Small air and sensor units on a moving gripper need a stand where they can be read and plugged in.

- Datum: the middle of the stand's foot, on a 12 thick deck. Screws come up through the deck, three M6 at a pitch of 28.
- On the front: three vacuum switches, 29 wide, side by side, with one M4 screw each; and a valve island, 84 wide, with two M4 screws 70 apart.
- On the back: a sensor hub, 30 x 150, upright, with two M4 screws 130 apart.
- All units together: about 0.8 kg.
- Air fittings and tubes in front take up the first 150 above the deck. A hose 50 thick crosses above them, at 171 to 221, 90 in front of the stand.
- The gripper moves sideways, along the stand's width, at 2 m/s² and brakes harder in an emergency.
- Wood dust. 60 a year.

One upright plate can carry units on both faces, so I cut it by laser from 12 mm 6061, 90 mm wide and 470 high, and leave it bare. The three switches side by side set the width.

The thickness comes from the foot. The screws enter the bottom edge, and an M6 thread in 12 mm leaves 3 mm on each side. The threads are 15 mm deep, two and a half diameters. No foot flange or bend is needed.

The plate stands with its width along the travel, so acceleration meets it edge on, where it is stiffest. Across its thickness it is much weaker, but the gripper doesn't accelerate that way.

The island's screws are at a height of 255 mm, which keeps it clear of the fittings below. The switches are at the top, where they can be read, with their screws at 463. The hub's screws, at 300 and 430 on the back, put it between the two, so their leads are short. All seven M4 threads go right through.

The part in CadQuery (millimetres):

```python
"""Valve mast, drawn lying on its back: y is the height above the foot, and z = 0 is the front face, 6 in front of the foot's middle."""

import cadquery as cq

PITCH = {4: 0.7, 5: 0.8, 6: 1, 8: 1.25, 10: 1.5, 12: 1.75, 16: 2}
CORE = {4: 3.3, 5: 4.2, 6: 5, 8: 6.8, 10: 8.5, 12: 10.2, 16: 14}
HUB_HOLES = 130
STAND_T, STAND_SCREW_XS = 12, (-28, 0, 28)
MAST_STAND = (90, 470)
SWITCH_Z = 445
SWITCH_XS = (-30, 0, 30)
ISLAND_Z = 255
ISLAND_HOLES = 70
MAST_HUB_Z = 365


def blind_threads(plane, points, size, depth):
    """Tapped holes, drilled three pitches deeper than the thread."""
    threads = plane.pushPoints(points).circle(size / 2).extrude(-depth)
    cores = plane.pushPoints(points).circle(CORE[size] / 2).extrude(-(depth + 3 * PITCH[size]))
    return threads.union(cores)


def about(size, middle=0):
    return middle - size / 2, middle + size / 2


def stand(width, height, screws):
    """A plate that stands on its edge, screwed from under its deck."""
    foot = cq.Workplane("XZ", origin=(0, 0, -STAND_T / 2))
    return (
        cq.Workplane("XY", origin=(0, 0, -STAND_T))
        .box(width, height, STAND_T, centered=(True, False, False))
        .edges("|Z and >Y")
        .fillet(5)
        .faces(">Z")
        .workplane(origin=(0, 0, 0))
        .pushPoints(screws)
        .hole(4)
        .cut(blind_threads(foot, [(x, 0) for x in STAND_SCREW_XS], 6, 15))
    )


MAST_SCREWS = [(x, SWITCH_Z + 18) for x in SWITCH_XS] + [(x, ISLAND_Z) for x in about(ISLAND_HOLES)]
MAST_HUB_SCREWS = [(0, z) for z in about(HUB_HOLES, MAST_HUB_Z)]

result = stand(*MAST_STAND, MAST_SCREWS + MAST_HUB_SCREWS)
```
